Two equal arms, 60 mm apart on one shaft, form the forked crank that tips a bank of glass-handling arms; design one arm. The shaft is 70 mm in diameter and the rod's pin 30 mm, with 468 mm between centres. The pin must not turn in the arm. The drive gives 4.5 kN m, and near one end of the swing the rod can load the pair with 41 kN, mostly along the arms. In an overrun, a lug 50 mm wide on one arm's outer face, 310 mm from the shaft, takes the whole 4.5 kN m. An inductive switch 4 mm from the outer face reads the arm's edge at 230 mm radius. With four per machine, 240 are made a year.

The overrun sets the section, because one arm then takes all the torque. I choose 20 mm S355 plate, laser cut, with an eye of 60 mm radius round the shaft and one of 38 mm round the pin, joined by straight tangents. Across the shaft's bore, the weakest place, 4.53 kN m gives 118 MPa. Half of the 41 kN on the pin presses with 20,500 / (20 × 30) = 34 MPa.

The taper follows the bending moment and still leaves 91 mm of width at the lug, enough for a weld all round. The straight edge gives the switch a clean target.

The shaft's bore is 70.4 mm, so the plate slides on before welding. The pin has only 0.08 mm of play, which a laser doesn't hold in 20 mm plate, so its bore is cut to 28 mm and bored out to the drawn 30 mm through both arms once they are welded to the shaft. An M8 thread from the tip runs into the pin's bore, where a grub screw keeps the pin from turning.

The part in CadQuery (millimetres):

```python
"""Crank plate."""

import math
import cadquery as cq

ROD_PIN = 30
CRANK_R = 468
CRANK_T = 20
CRANK_WAIST = 70


def polar(r, degrees, about=(0, 0)):
    return about[0] + r * math.cos(math.radians(degrees)), about[1] + r * math.sin(math.radians(degrees))


def lever(a, b):
    """Outline of two round eyes (x, y, radius) along x, joined by their two tangents."""
    lean = math.degrees(math.acos((a[2] - b[2]) / math.dist(a[:2], b[:2])))
    return (
        cq.Workplane("XY")
        .moveTo(*polar(a[2], -lean, a))
        .lineTo(*polar(b[2], -lean, b))
        .threePointArc(polar(b[2], 0, b), polar(b[2], lean, b))
        .lineTo(*polar(a[2], lean, a))
        .threePointArc(polar(a[2], 180, a), polar(a[2], -lean, a))
        .close()
    )


CRANK_EYE = 38
CRANK_GRUB = ((CRANK_R + CRANK_EYE, 0, CRANK_T / 2), (-1, 0, 0), 8, CRANK_EYE - ROD_PIN / 2 + 1)

plate = lever((0, 0, 60), (CRANK_R, 0, CRANK_EYE)).extrude(CRANK_T)
bores = (
    cq.Workplane("XY")
    .circle((CRANK_WAIST + 0.4) / 2)
    .moveTo(CRANK_R, 0)
    .circle(ROD_PIN / 2)
    .extrude(CRANK_T)
)

at, way, d, depth = CRANK_GRUB
grub = cq.Workplane(cq.Plane(origin=at, xDir=(0, 1, 0), normal=way)).circle(d / 2).extrude(depth)

result = plate.cut(bores).cut(grub)
```
